Background: a slim robot torso stands on two uprights of square steel tube, 20 × 20 × 2 mm. Each needs a stay behind it, because visitors push the head backwards.

What the stay must do:
- Start on a flat steel foot plate 36 mm wide. Its middle there is 170 mm behind the upright's rear face, over a 6.6 mm breather hole.
- End on the upright's flat rear face, below a shelf that lies 232 mm above the foot plate.
- Stay in the upright's own plane and be no wider than the upright, since equipment stands on both sides.
- Carry the push: its foot presses on the plate with 450 N.
- Be joined for good to both, then coated with the frame.

Quantity: 20 a year. Dry indoor use.

Plate and upright are both flat steel faces at a right angle, so a straight piece of tube with two slanted saw cuts fits them without any fitting. It is the same 20 × 20 × 2 mm tube as the upright, which keeps to its width and gives flush sides to weld. The side walls stand over the upright's 3 mm rounded corners, 0.2 mm off at their inside and 3 mm at their outside, and the weld fills these two grooves.

At 42 degrees the stay meets the upright 153 mm above the plate, well under the shelf. Its middle line is 170/cos 42° = 229 mm long. The force along it is 450/sin 42° = 670 N, and on about 140 mm² that is 5 MPa. Strength doesn't set the section; the match with the upright does.

The slanted foot covers 20 × 30 mm, inside the plate's width. Its hollow, 24 mm long there, lies over the breather hole, so the tube isn't sealed when the frame goes into the oven.

CAD program (CadQuery, mm):

```python
"""Brace.

The origin is the middle of the foot on the plate, and z runs up along the tube, so the level plate and the plumb upright appear as slanted cuts.
UPRIGHT_Y and BRACE_FOOT_Y are the middles of upright and foot on the robot's own y axis, which points to the rear.
"""

import math
import cadquery as cq

TUBE = 20
TUBE_WALL = 2
TUBE_CORNER = 3
UPRIGHT_Y = -40
BRACE_FOOT_Y, BRACE_ANGLE = 140, 42


def square_tube(length):
    inside = TUBE - 2 * TUBE_WALL
    bore = cq.Workplane("XY").rect(inside, inside).extrude(length).edges("|Z").fillet(TUBE_CORNER - TUBE_WALL)
    return cq.Workplane("XY").rect(TUBE, TUBE).extrude(length).edges("|Z").fillet(TUBE_CORNER).cut(bore)


BRACE_LENGTH = (BRACE_FOOT_Y - UPRIGHT_Y - TUBE / 2) / math.cos(math.radians(BRACE_ANGLE))


def make_brace():
    foot_rise = TUBE * math.tan(math.radians(90 - BRACE_ANGLE))
    top_rise = TUBE * math.tan(math.radians(BRACE_ANGLE))
    side_view = (
        cq.Workplane("YZ")
        .polyline([
            (-TUBE, foot_rise),
            (TUBE, -foot_rise),
            (TUBE, BRACE_LENGTH + top_rise),
            (-TUBE, BRACE_LENGTH - top_rise),
        ])
        .close()
        .extrude(TUBE, both=True)
    )
    return square_tube(BRACE_LENGTH + 2 * TUBE).translate((0, 0, -TUBE)).intersect(side_view)


result = make_brace()
```
